The shaft drives the impeller of a subsea axial pump. Distances are from its drive end.

- Coupling: 80 mm bore, 0 to 134 mm, with one 22 x 14 x 125 key.
- Bearing nut M95 x 2: 142 to 159 mm.
- Two taper roller bearings, 100 mm bore: 159 to 227 mm, clamped by the nut.
- Roller bearing, 100 mm bore: 615 to 649 mm.
- Face seal on 95 mm: 649 to 738 mm. It is fitted from the impeller end.
- Wear sleeve, 85 mm bore: 746 to 770 mm, clamped by the impeller.
- Bronze impeller, 85 mm bore: 770 to 910 mm, with two such keys, then a 12 mm washer and a 32 mm M64 x 4 nut.
- Load: 3.3 kN m at 465 rpm, 4.5 kN m at stall, and 28 kN of thrust toward the drive.
- The impeller end runs in seawater.
- Four are needed a year.

The diameters fall from the middle toward both ends, so every part slides on from its own side. A 115 mm body between the bearings gives both of them a shoulder. From there the shaft steps down to 100, 95, 85 and 64 mm toward the impeller, and to 100, 95 and 80 mm toward the drive. It is 960 mm long.

Seawater reaches the lower end, so I use 316 stainless. The weakest place in torsion is at the coupling's keyway. Its slot, 9 mm deep, leaves a 62 mm core about the axis of the 80 mm seat, and 4.5 kN m gives 96 MPa there. At the impeller's two keyways the core is 67 mm, which gives 76 MPa. 316 yields at about 118 MPa in shear.

The shaft is turned from both ends, the three keyways are milled, and the seats are ground between centres so that they run true to each other. The bearing seats are 100.02 mm for a tight fit, and the impeller seat is 84.97 mm so that the hub can be drawn off. A relief groove ends each thread.

The 95 mm seat of the face seal starts with a lead-in 4 mm long at 20 degrees, with its edges rounded to 0.5 mm. A 1 mm chamfer at 45 degrees, as on the other corners, could cut the seal's O-ring as it slides on. The lead-in runs from 746 to 742 mm, clear of the seal, and leaves the wear sleeve a shoulder 3.2 mm wide.

CAD program (FreeCAD, mm):

```python
"""Pump shaft, drawn at its height in the pump: the drive end is at z = -90 and the impeller end below it at z = -1050.
A place given from the drive end lies at z = -90 less that distance."""

import FreeCAD as App
import Part
from FreeCAD import Vector

IMPELLER_Z = -1000
HUB_BOSS_H = 140
HUB_BORE = 85
BEARING_BORE = 100
ROLLER_Z = -739
ROLLER_W = 34
TAPER_Z = -320
TAPER_W = 37
SEAL_D, SHAFT_BODY_D, COUPLED_D, NUT_D, LOCKNUT_D = 95, 115, 80, 64, 95
SHAFT_BOTTOM = -1050
SHAFT_TOP = -90
COUPLING_Z = -224
KEY_W = 22
KEY_H = 14
KEY_SUNK = 9
KEY_LENGTH = 125
KEY_END = 67.5
SLEEVE_H = 24
LEAD_IN = 1
SEAL_LEAD, SEAL_LEAD_DEPTH, SEAL_LEAD_R = 4, 1.45, 0.5  # 20 degrees, with rounded edges, for the face seal's O-ring
BOTH = (-1, 1)


def stepped(steps, end, lead=LEAD_IN):
    """Outline (r, z) of a shaft from its steps (diameter, starts at), with a lead-in on each outer corner."""
    points = []
    for k, (d, z0) in enumerate(steps):
        z1 = steps[k + 1][1] if k + 1 < len(steps) else end
        proud = lambda j: not 0 <= j < len(steps) or d - steps[j][0] > 2 * lead
        points += [(d / 2 - lead, z0), (d / 2, z0 + lead)] if proud(k - 1) else [(d / 2, z0)]
        points += [(d / 2, z1 - lead), (d / 2 - lead, z1)] if proud(k + 1) else [(d / 2, z1)]
    return points


def section(outside, inside=None):
    """The half section of a round piece, to be revolved about z."""
    inside = inside or [(0, outside[0][1]), (0, outside[-1][1])]
    points = [Vector(r, 0, z) for r, z in [*outside, *reversed(inside)]]
    return Part.Face(Part.makePolygon(points + [points[0]]))


def keyway(d, z, side=1):
    """A DIN 6885 keyway to cut from the shaft, toward +x or -x."""
    x = side * (d / 2 - KEY_SUNK)
    r = KEY_W / 2
    low, high = z - KEY_LENGTH / 2, z + KEY_LENGTH / 2
    a, b = Vector(x, -r, low + r), Vector(x, -r, high - r)
    c, e = Vector(x, r, high - r), Vector(x, r, low + r)
    slot = Part.Wire([
        Part.LineSegment(a, b).toShape(),
        Part.Arc(b, Vector(x, 0, high), c).toShape(),
        Part.LineSegment(c, e).toShape(),
        Part.Arc(e, Vector(x, 0, low), a).toShape(),
    ])
    return Part.Face(slot).extrude(Vector(side * KEY_H, 0, 0))


def grooves(rows):
    """Turned grooves (root diameter, from z, width) to cut from the shaft."""
    return [
        section([(root / 2 + 8, z), (root / 2 + 8, z + width)], [(root / 2, z), (root / 2, z + width)]).revolve(Vector(0, 0, 0), Vector(0, 0, 1), 360)
        for root, z, width in rows
    ]


CONE_BACK = 3  # a 30220's cone stands this far behind its cup
LOCKNUT_Z = TAPER_Z + 2 * TAPER_W - CONE_BACK
HUB_TOP = IMPELLER_Z + HUB_BOSS_H
SHAFT_STEPS = [
    (NUT_D, SHAFT_BOTTOM), (HUB_BORE - 0.03, IMPELLER_Z + 2), (SEAL_D, HUB_TOP + SLEEVE_H), (BEARING_BORE + 0.02, ROLLER_Z), (SHAFT_BODY_D, ROLLER_Z + ROLLER_W),
    (BEARING_BORE + 0.02, TAPER_Z + CONE_BACK), (LOCKNUT_D, LOCKNUT_Z - 2), (COUPLED_D - 0.03, COUPLING_Z)]
SHAFT_RELIEFS = [(NUT_D - 6, IMPELLER_Z - 6, 8), (LOCKNUT_D - 3, LOCKNUT_Z - 2, 5)]
HUB_KEYS = [(HUB_BORE, IMPELLER_Z + HUB_BOSS_H / 2, side) for side in BOTH]  # two, for the bronze hub
SHAFT_KEYS = [*HUB_KEYS, (COUPLED_D, SHAFT_TOP - KEY_END, 1)]
SEAL_FROM = HUB_TOP + SLEEVE_H
SHAFT_OUTSIDE = stepped(SHAFT_STEPS, SHAFT_TOP)
SEAL_CORNER = SHAFT_OUTSIDE.index((SEAL_D / 2 - LEAD_IN, SEAL_FROM))  # the slim lead-in takes the place of its chamfer
SHAFT_OUTSIDE[SEAL_CORNER : SEAL_CORNER + 2] = [(SEAL_D / 2 - SEAL_LEAD_DEPTH, SEAL_FROM), (SEAL_D / 2, SEAL_FROM + SEAL_LEAD)]

shaft = section(SHAFT_OUTSIDE).revolve(Vector(0, 0, 0), Vector(0, 0, 1), 360)
rims = [edge for edge in shaft.Edges if isinstance(edge.Curve, Part.Circle) and SEAL_FROM - 0.1 < edge.Curve.Center.z < SEAL_FROM + SEAL_LEAD + 0.1]
shaft = shaft.makeFillet(SEAL_LEAD_R, [rim for rim in rims if rim.Curve.Radius > SEAL_D / 2 - 2])  # both edges of the seal's lead-in
for groove in grooves(SHAFT_RELIEFS):
    shaft = shaft.cut(groove).removeSplitter()
for seat in SHAFT_KEYS:
    shaft = shaft.cut(keyway(*seat))

result = shaft.removeSplitter()
Part.show(result)
```
